Please design the step of a pool ladder. It spans two upright 43 mm rails at 500 mm centres, and a bare foot may put 1,500 N on its middle.

Measure from the step's centre. At each end it enters a plastic cap whose pocket is 78.7 mm wide and 22.7 mm high at its mouth, with 4 mm corners, and narrows evenly to 78.1 × 22.1 mm at its end. The pocket starts at 215 mm and ends at 242.5 mm, and its floor can carry load, except in the middle, where a window 36 mm wide is open from the mouth to 222.5 mm. Beyond 225.5 mm, the middle 50 mm of the pocket's width is filled by the seat for the rail. The seat's flat back, at 225.5 mm, is where the step is clamped by one M8 bolt running lengthwise, 1.5 mm below mid-height. Its nut is on the step's side and must be reached with a spanner from below.

The step lives in chlorinated water and must not hold any. Wet feet must not slip. Quantity: 30,000 a year.

I fold the step from one piece of 2 mm 316 sheet in a progressive die, which suits 30,000 a year, and polish it. It is a channel 78 × 22 mm, open below, so it drains and a spanner gets in. Lips 12 mm wide turn in under the sides. At 1,500 N over a 481 mm span the moment is 180 N·m and the lips see about 160 MPa; without them the lower edges would see about 340 MPa, past yield.

At each end a 32 mm tab folds down against the seat's back, with an 8.5 mm hole for the bolt. On both sides of it the channel runs on 15 mm as horns that rest on the pocket's floor, clear of the rail's seat. Round-ended reliefs 12 mm wide part tab from horns, so the tab can give and the horns take most of the load. The tab roots still yield locally at full load, and need a fatigue test. Low embossed bars, 0.5 mm high, give grip. Each row has 12 at a 36 mm pitch, which covers 421 mm of the 430 mm between the caps. Rows of 8 would cover only the middle 277 mm and leave 76 mm of smooth polished steel at each end, on which a wet foot can slip. Before the die is made, the polished step must pass a wet barefoot slip test.

The model, in FreeCAD:

```python
"""Tread. A lipped channel, open below, with a tab folded down between two horns at each end."""

import FreeCAD as App
import Part
from FreeCAD import Vector

TUBE_D = 43
RAIL_X = 250
BOLT_HOLE = 8.5  # clears M8; tightened a quarter turn past snug, the tube's wall is the spring under the head
TREAD_W, TREAD_H = 78, 22
TREAD_T, TREAD_R = 2, 2  # sheet and inside bend radius
LIP_W = 12
TAB_W, RELIEF_W, RELIEF_L = 32, 12, 10  # folded down at each end for the bolt; it gives, so that the horns carry the bather
HORN_L = 15  # the sides run on past the tab, and rest in the cap beside the rail
BOLT_DROP = 1.5  # below the tread's middle: hole and washer clear the tab's bend
GRIP_L, GRIP_W, GRIP_H = 24, 3, 0.5  # a faint grip emboss, sizes
GRIP_GRID = (36, 18, 12, 3)  # pitches and counts; the rows run almost from cap to cap
CAP_SEAT = 3  # between rail and tab
TUBE_R = TUBE_D / 2
TREAD_L = 2 * (RAIL_X - TUBE_R - CAP_SEAT)

top, outer, length = TREAD_H / 2, TREAD_R + TREAD_T, TREAD_L + 2 * HORN_L

X, Y, Z = Vector(1, 0, 0), Vector(0, 1, 0), Vector(0, 0, 1)


def centred_box(x, y, z, centre=Vector(0, 0, 0)):
    return Part.makeBox(x, y, z, centre - Vector(x / 2, y / 2, z / 2))


def fillet_along(solid, axis, radius):
    edges = [e for e in solid.Edges if abs(e.tangentAt(e.FirstParameter).dot(axis)) > 0.99]
    return solid.makeFillet(radius, edges)


inside = fillet_along(
    centred_box(length, TREAD_W - 2 * TREAD_T, TREAD_H - 2 * TREAD_T), X, TREAD_R
)
opening = centred_box(length, TREAD_W - 2 * LIP_W, TREAD_H, Vector(0, 0, -top))
tread = fillet_along(centred_box(length, TREAD_W, TREAD_H), X, outer).cut(inside).cut(opening)

# tabs and their reliefs, inside the caps
r = RELIEF_W / 2
half = HORN_L + RELIEF_L - r
outline = Part.Wire([
    Part.LineSegment(Vector(-half, -r, 0), Vector(half, -r, 0)).toShape(),
    Part.Arc(Vector(half, -r, 0), Vector(half + r, 0, 0), Vector(half, r, 0)).toShape(),
    Part.LineSegment(Vector(half, r, 0), Vector(-half, r, 0)).toShape(),
    Part.Arc(Vector(-half, r, 0), Vector(-half - r, 0, 0), Vector(-half, -r, 0)).toShape(),
])
relief = Part.Face(outline).extrude(Vector(0, 0, top))
reliefs = [
    relief.translated(Vector(x, y, 0))
    for x in (-length / 2, length / 2)
    for y in (-(TAB_W + RELIEF_W) / 2, (TAB_W + RELIEF_W) / 2)
]
gaps = [
    centred_box(2 * (HORN_L + outer), TAB_W, top, Vector(x, 0, top / 2))
    for x in (-length / 2, length / 2)
]
tab_inside = fillet_along(
    centred_box(TREAD_L - 2 * TREAD_T, TAB_W, 2 * (TREAD_H - TREAD_T), Vector(0, 0, -top)),
    Y,
    TREAD_R,
)
tabs = (
    fillet_along(centred_box(TREAD_L, TAB_W, 2 * TREAD_H, Vector(0, 0, -top)), Y, outer)
    .cut(tab_inside)
    .common(centred_box(TREAD_L, TAB_W, TREAD_H))
)
bolt_holes = Part.makeCylinder(
    BOLT_HOLE / 2, 2 * TREAD_L, Vector(-TREAD_L, 0, -BOLT_DROP), X
)
tread = tread.cut(reliefs).cut(gaps).fuse(tabs).removeSplitter().cut(bolt_holes)

# embossed grip
r = GRIP_W / 2
half = (GRIP_L - GRIP_W) / 2
section = Part.makePolygon([
    Vector(-half, -r - GRIP_H, 0),
    Vector(-half, r + GRIP_H, 0),
    Vector(-half, r, GRIP_H),
    Vector(-half, -r, GRIP_H),
    Vector(-half, -r - GRIP_H, 0),
])
middle = Part.Face(section).extrude(Vector(2 * half, 0, 0))
end = (
    Part.makeCone(r + GRIP_H, r, GRIP_H, Vector(0, 0, 0), Z, 180)
    .rotated(Vector(0, 0, 0), Z, -90)
    .translated(Vector(half, 0, 0))
)
grip = middle.fuse([end, end.rotated(Vector(0, 0, 0), Z, 180)]).removeSplitter()

pitch_x, pitch_y, count_x, count_y = GRIP_GRID
places = [
    Vector((i - (count_x - 1) / 2) * pitch_x, (j - (count_y - 1) / 2) * pitch_y, top)
    for i in range(count_x)
    for j in range(count_y)
]
tread = tread.fuse([grip.translated(p) for p in places])
tread = tread.cut([grip.translated(p - Vector(0, 0, TREAD_T)) for p in places])

result = tread.removeSplitter()
Part.show(result)
```
